- Job: the start button on top of a floor robot. It passes a finger's push to a small switch on the circuit board below, and lets a lamp on that board shine through.
- Datum: top of the switch's plunger, on the button's axis; heights upward.
- Switch: plunger 3.5 mm across, stroke 0.3 mm; it returns the button by itself.
- Housing: a 20.5 mm hole up to a ledge at 9.2 mm; above the ledge a recess of 25.4 mm.
- Cover disc: laid on afterwards, underside at 11.45 mm, top at 14.35 mm, with a 20.5 mm hole.
- The button must be easy to find by touch, yet nearly flush. It must not fall out when the robot is turned over.
- Indoors, wiped with a damp cloth.
- 50,000 a year.

The button has to carry light and a push, and be held without a fastener. I mould it in clear PC, which is tough and passes the lamp's light.

The cap is 20 mm across, 0.25 mm clear all round in its hole, and stands 0.25 mm above the disc. A brim 24 mm across and 0.6 mm thick lies between ledge and disc, so the two neighbours hold it in. It has 11.45 - 11.2 = 0.25 mm of play above and 10.6 - 9.2 = 1.4 mm below. A brim 1.4 mm thick, with 0.35 mm above, would leave 0.5 mm below, only 0.2 mm more than the switch's 0.3 mm stroke, and that is too little. The board's thickness alone may be 0.16 mm out, and the switch and the mouldings add to that, so on some robots the brim would land before the switch closes. A push at the edge also tips the cap: the brim would land on that side when the stem has gone down only (0.5 - 0.35) / 2 = 0.075 mm, and 9 mm from the middle the rest of the stroke would take 12 / (12 - 9) = 4 times the switch's force. With 1.4 mm below the thin brim, a push in the middle has 1.4 - 0.3 = 1.1 mm to spare, and even a push at the edge leaves the stem (1.4 - 0.25) / 2 = 0.575 mm to go before the brim lands. That is 0.275 mm more than the stroke: enough for the board's 0.16 mm and another 0.115 mm from the switch and the mouldings. If all of these add up the other way, the disc holds the plunger down by 0.16 + 0.115 - 0.25 = 0.025 mm, a twelfth of its stroke, which does not close the switch.

A central stem, 3 mm at its tip, stands on the plunger. The rest is hollow under a 2 mm top, which keeps the skirt and top thin enough to mould well and leaves the lamp a clear path. The stem is thicker, 3.4 mm where it joins the top, and will leave a shallow sink mark in the middle of the cap. That does not hinder the push; if the look does not allow it, the stem must become a cross of ribs 1.2 mm thick. Stem and skirt taper, so the part leaves a plain two-part tool, split under the brim. The gate goes on the skirt's lower end, because the thin brim would freeze before the thicker cap is packed. Its stub there is over the housing's hole, clear of the ledge.

The part in CadQuery (millimetres); the model has the round stem and not the ribs:

```python
"""Button."""

import cadquery as cq

H_TOP = 71
LID_T = 3
H_BOARD = 50
BOARD_T = 1.6
BUTTON_D = 20
H_BRIM = H_TOP - LID_T - 0.2
BRIM_T = 0.6
H_TACT = H_BOARD + BOARD_T + 3.5


def make_button():
    """A clear cap that the lamp on the board lights; its stem stands on the start switch.

    Heights count from the underside of the robot's chassis: the brief's datum, the top of the plunger, is at 56.6.
    The brim is thin, so that the switch closes before it lands on the housing's ledge at 65.8.
    """
    r, brim = BUTTON_D / 2, H_BRIM
    return (
        cq.Workplane("XZ")
        .polyline([
            (0, H_TACT + 1.5),
            (1.5, H_TACT + 1.5),
            (1.7, H_TOP - 1.8),
            (r - 1.8, H_TOP - 1.8),
            (r - 1.65, brim - BRIM_T),
            (r + 2, brim - BRIM_T),
            (r + 2, brim),
            (r, brim),
            (r - 0.1, H_TOP - 0.3),
            (r - 0.7, H_TOP + 0.2),
            (0, H_TOP + 0.2),
        ])
        .close()
        .revolve(360, (0, 0, 0), (0, 1, 0))
    )


result = make_button()
```
